A mill's drawer must stay shut when the mill is tipped forward, and open with a pull of 10 N at most. One latch goes on each side of it.

The drawer's sides are 30 mm apart, 19 mm high and made of 0.5 mm brass. They pass through a window 33.8 mm wide in a 0.8 mm brass sheet. That leaves 1.9 mm a side. Behind the sheet the opening widens to 3.5 mm a side. With the drawer shut, its sides run 52 mm back from the sheet. Small tabs behind the sheet keep the lowest 7 mm of the sides out of bounds.

The drawer weighs 0.5 N filled. It is pulled right out for emptying, several times a week, and should slide back in with less effort than it takes to open. Kitchen damp. 2,000 a year.

A leaf that clicks in behind the sheet needs no separate catch. I use phosphor bronze, 0.3 mm thick and 6 mm wide, which springs well, stands damp and can be soldered. It is laser-cut and bent over a mandrel.

A 6 mm root is soldered to the drawer's side. From it the leaf rises forward at 8.5° for 17 mm to a knee, then falls at 30°. Going in, the window meets the gentle slope; coming out, the steep one. The root's end is ground to a bevel so that it slips past the window's edge.

The knee stands about 2.8 mm out, so it must give 0.9 mm to pass. The leaf is bent 3.5° further when free, which preloads it by 1 mm. Its stiffness is 3 × 110,000 × 0.0135 / 17³ = 0.9 N/mm, so it presses with about 1.7 N as it passes. With friction, two leaves let go at 3 to 4 N. That is an estimate, to be tested.

CAD program (CadQuery, mm):

```python
"""Drawer spring, as it sits with the drawer shut. Free, it rises 3.5 degrees further. Its root end is bevelled to slip past the window's edge.

Z = 0 is the drawer's side and Z points out from it; X runs forward from the bend, and the sheet's back is at X = 18.4.
"""

from math import cos, radians, sin, tan
import cadquery as cq

LEAF_T = 0.3
LEAF_W = 6
LEAF_ROOT = 6
LEAF_L = 17
LEAF_TIP = 2.6
LEAF_R = 0.8
LEAF_RISE = 8.5
LEAF_RAMP = 30
LEAF_BEVEL = 20


def polar(r, angle):
    return cq.Vector(r * cos(radians(angle)), r * sin(radians(angle)))


LEAF_BEND = cq.Vector(0, LEAF_T / 2)
LEAF_KNEE = LEAF_BEND + polar(LEAF_L, LEAF_RISE)
LEAF_END = LEAF_KNEE + polar(LEAF_TIP, -LEAF_RAMP)

# From the middle of the leaf to its upper face, along the mitre of each corner
bend_half = polar(LEAF_T / 2 / cos(radians(LEAF_RISE / 2)), 90 + LEAF_RISE / 2)
knee_half = polar(LEAF_T / 2 / cos(radians((LEAF_RISE + LEAF_RAMP) / 2)), 90 + (LEAF_RISE - LEAF_RAMP) / 2)
end_half = polar(LEAF_T / 2, 90 - LEAF_RAMP)


def corner(p):
    return cq.selectors.NearestToPointSelector((p.x, 0, p.y))


leaf = (
    cq.Workplane("XZ")
    .polyline(
        [
            (-LEAF_ROOT, 0),
            LEAF_BEND - bend_half,
            LEAF_KNEE - knee_half,
            LEAF_END - end_half,
            LEAF_END + end_half,
            LEAF_KNEE + knee_half,
            LEAF_BEND + bend_half,
            (LEAF_T / tan(radians(LEAF_BEVEL)) - LEAF_ROOT, LEAF_T),
        ]
    )
    .close()
    .extrude(LEAF_W / 2, both=True)
)

# Inside and outside of the two bends
leaf = leaf.edges("|Y").edges(corner(LEAF_BEND + bend_half) + corner(LEAF_KNEE - knee_half)).fillet(LEAF_R)
leaf = leaf.edges("|Y").edges(corner(LEAF_BEND - bend_half) + corner(LEAF_KNEE + knee_half)).fillet(LEAF_R + LEAF_T)

result = leaf
```
